A walk-behind cart travels on a trailer, held by a ratchet strap on each side. This part gives the strap's hook a place outside the chassis. Distances run outward from the middle of the chassis rail.

- It lies on the rail's flat top, 30 wide, where two M8 screws stand 28 apart along the rail.
- A steel beam 5 thick, standing on edge, supports it from below between 146 and 185.
- The hook needs a 20 mm hole at 213.
- The strap pulls straight down with 2.5 kN.
- It stays on the cart in the field, in rain and mud.
- Each cart has two, so 80 a year.

The strap pulls 28 mm outside the last point of support. That puts 2500 N × 28 mm = 70 N m into the arm over the beam. A flat bar 50 × 10 has 833 mm³ there, so it sees 84 MPa, and plain S235 is enough.

The inner end stops flush with the rail at 15 behind the screws. The outer end runs to 238, which leaves 15 mm of steel round the hook hole at the tip and at both sides. The two screws only hold the inner end down, with about 2500 × 28 / 185 = 380 N, through 9 mm clearance holes.

It is a laser-cut flat with 6 mm corners and no bends. Tumbling takes the burr off before powder coating.

The model, in CadQuery:

```python
"""Tie-down arm."""

import cadquery as cq

CLEAR = {3: 3.4, 4: 4.5, 5: 5.5, 6: 6.6, 8: 9, 10: 11, 12: 13}  # clearance holes, ISO 273
CHANNEL = (60, 30, 4)
TIE_DOWN = (50, 253)
TIE_DOWN_T = 10
TIE_DOWN_PITCH = 28
HOOK_HOLE, HOOK_AT = 20, 213  # for a strap's hook, from the rail's middle

width, length = TIE_DOWN
arm = (
    cq.Workplane("XY")
    .center(0, length / 2 - CHANNEL[1] / 2)
    .rect(width, length)
    .extrude(TIE_DOWN_T)
    .edges("|Z")
    .fillet(6)
)
arm = (
    arm.faces(">Z")
    .workplane(origin=(0, 0, TIE_DOWN_T))
    .pushPoints([(-TIE_DOWN_PITCH / 2, 0), (TIE_DOWN_PITCH / 2, 0)])
    .hole(CLEAR[8])
)
arm = (
    arm.faces(">Z")
    .workplane(origin=(0, 0, TIE_DOWN_T))
    .pushPoints([(0, HOOK_AT)])
    .hole(HOOK_HOLE)
)

result = arm
```
